Inside a robot arm, cable bundles twist at each joint and must be held fast on both sides of it. One bracket design serves five places.

- Each place is a flat seat with two M3 threads, 14 mm apart.
- Two bundles, up to 8.6 and 7.3 mm across, lie side by side and are held by one cable tie.
- The tie point is about 30 mm from the line of the threads, a few millimetres above the seat's plane, so that the bundles clear the screws.
- A rubber pad, 14 × 12 × 1 mm, goes under the bundles.
- The twisting bundles pull with up to 20 N, in any direction; the tie must not slip off.
- Dry and closed in. 7,500 a year.

Five seats with the same two threads call for one flat blank with one bend: 2 mm galvanised steel, laser-cut.

The foot is 24 × 12 mm with two 3.4 mm holes. From it a 12 mm wide tongue rises at 15° and runs 28 mm beyond the bend. The tie sits 8 mm from its end, 29 mm from the screws, and there the tongue's upper side is about 7 mm above the seat.

The last 4 mm of the tongue widen to 17 mm, so the tie cannot slide off. The strip is most stressed where it leaves the foot's edge, 3 mm before the bend. A pull of 20 N at 24 mm from there, on a section modulus of 12 × 2² / 6 = 8 mm³, gives 60 MPa, which mild steel bears without setting.

CAD program (CadQuery, mm):

```python
"""Cable bracket."""

import math
import cadquery as cq

CLEARANCE = {2.5: 2.9, 3: 3.4, 4: 4.5, 5: 5.5, 6: 6.6, 8: 9, 10: 11}
BRACKET_SHEET, BRACKET_FOOT, BRACKET_HOLES, BRACKET_BEND = 2, (24, 12), 14, 9
TONGUE_WIDTH = 12
TONGUE_HEAD = (17, 4)
TONGUE = (15, 28)  # angle, length


def tongue_plane(angle):
    """The plane of a bracket's tongue: on its underside where the bend ends, x along it."""
    sin, cos = math.sin(math.radians(angle)), math.cos(math.radians(angle))
    radius = 2 * BRACKET_SHEET
    return cq.Plane(
        origin=(BRACKET_BEND + radius * sin, 0, radius * (1 - cos)),
        xDir=(cos, 0, sin),
        normal=(-sin, 0, cos),
    )


def tongue_outline(length):
    neck, head = TONGUE_WIDTH / 2, TONGUE_HEAD[0] / 2
    half = [(0, neck), (length - TONGUE_HEAD[1], neck), (length - TONGUE_HEAD[1], head), (length, head)]
    return [*half, *[(x, -y) for x, y in half[::-1]]]


def bracket_foot():
    neck = cq.Workplane("XY").box(BRACKET_BEND, TONGUE_WIDTH, BRACKET_SHEET, centered=(False, True, False))
    return (
        cq.Workplane("XY")
        .box(BRACKET_FOOT[1], BRACKET_FOOT[0], BRACKET_SHEET, centered=(True, True, False))
        .edges("|Z")
        .fillet(2)
        .union(neck)
        .faces(">Z")
        .workplane(origin=(0, 0, 0))
        .rarray(1, BRACKET_HOLES, 1, 2)
        .hole(CLEARANCE[3])
    )


def make_bracket():
    angle, length = TONGUE
    bend = (
        cq.Workplane("YZ", origin=(BRACKET_BEND, 0, 0))
        .moveTo(0, BRACKET_SHEET / 2)
        .rect(TONGUE_WIDTH, BRACKET_SHEET)
        .revolve(angle, (0, 2 * BRACKET_SHEET), (-1, 2 * BRACKET_SHEET))
    )
    tongue = (
        cq.Workplane(tongue_plane(angle))
        .polyline(tongue_outline(length))
        .close()
        .extrude(BRACKET_SHEET)
    )
    return bracket_foot().union(bend).union(tongue)


result = make_bracket()
```
